- Holds two inductive switches that tell a lift's controller when the stroke has been overrun.
- Heights are measured down from the underside of a fixed table, which can take M5 screws. A floor plate lies 149 mm down.
- Switches: M12, 45 long, with a nut on each side, lying level. Their axes belong 62 and 136 mm down, each adjustable by 2 mm.
- They look at the edge of a moving plate across a 2 mm gap, and sense up to 4 mm.
- Room: 26 mm wide, between a motor's plug and a post.
- The bracket's near face may come no closer than 6 mm to the moving plate, to leave room for the nuts.
- Someone may pull on a cable with 10 N. One per lift, 120 a year.

Both switches look the same way at the same edge, so one hanging strip can hold them. It is S235, laser-cut with its slots and bent once: a short foot is screwed under the table with two M5 screws, and the long leg hangs beside the moving plate.

The leg is 24 mm wide, to fit the 26 mm gap. Its near face is 7 mm from the plate: 2 for the air gap, and the rest for the nut. Thickness comes from the lower switch. With 10 N on its cable, 134 mm below the foot, a 4 mm strip bends by about 0.3 mm, little beside a 2 mm gap and a 4 mm range.

Each slot is 12.4 mm wide and lets its switch move 2 mm up or down. The leg ends 1.5 mm above the floor plate, which leaves about 3 mm of metal under the lower slot. A gap of 0.5 mm would be too small: a bent leg of 147.5 mm may well come out 0.5 mm too long, and the floor plate is not dead flat, so some legs would stand on it. With 1.5 mm, the longest leg still leaves 1 mm for the plate's unevenness.

The part in CadQuery (millimetres):

```python
"""Switch bracket. Its slots set the height at which the switches trip.
It is drawn in place: z runs up from the ground, and the table's underside lies at z = 195."""

import cadquery as cq

CLEAR = {3: 3.4, 4: 4.5, 5: 5.5, 6: 6.6, 8: 9, 10: 11}
STROKE = 60
OVERRUN = 2
FLOOR_Z = 38
FLOOR_T = 8
FLOOR = FLOOR_Z + FLOOR_T
TABLE_Z, TABLE_T = 195, 15
TABLE_TOP = TABLE_Z + TABLE_T
SLEEVE_BELOW = 70
BUFFER_T = 6
NUT_PLATE_T = 12
NUT_PLATE_Z = TABLE_TOP - SLEEVE_BELOW - STROKE - OVERRUN - BUFFER_T - NUT_PLATE_T
LIMIT_X, LIMIT_Y, LIMIT_T, LIMIT_W, LIMIT_FOOT, LIMIT_SCREWS, LIMIT_SLOT = -116, 55, 4, 24, -139, [(-131, 50), (-131, 60)], 4
LIMIT_ZS = [NUT_PLATE_Z - OVERRUN / 2, NUT_PLATE_Z + NUT_PLATE_T + STROKE + OVERRUN / 2]  # they switch halfway between the stroke's ends and the stops
SENSOR_D = 12

section = [
    (LIMIT_X + LIMIT_T, FLOOR + 1.5),
    (LIMIT_X + LIMIT_T, TABLE_Z),
    (LIMIT_FOOT, TABLE_Z),
    (LIMIT_FOOT, TABLE_Z - LIMIT_T),
    (LIMIT_X, TABLE_Z - LIMIT_T),
    (LIMIT_X, FLOOR + 1.5),
]

result = (
    cq.Workplane("XZ", origin=(0, LIMIT_Y, 0))
    .polyline(section)
    .close()
    .extrude(LIMIT_W / 2, both=True)
    .edges(cq.selectors.NearestToPointSelector((LIMIT_X + LIMIT_T, LIMIT_Y, TABLE_Z)))
    .fillet(2 * LIMIT_T)
    .edges(cq.selectors.NearestToPointSelector((LIMIT_X, LIMIT_Y, TABLE_Z - LIMIT_T)))
    .fillet(LIMIT_T)
    .copyWorkplane(cq.Workplane("XY", origin=(0, 0, TABLE_Z)))
    .pushPoints(LIMIT_SCREWS)
    .hole(CLEAR[5], LIMIT_T)
    .copyWorkplane(cq.Workplane("YZ", origin=(LIMIT_X, 0, 0)))
    .pushPoints([(LIMIT_Y, z) for z in LIMIT_ZS])
    .slot2D(LIMIT_SLOT + SENSOR_D + 0.4, SENSOR_D + 0.4, 90)
    .cutBlind(LIMIT_T)
)
```
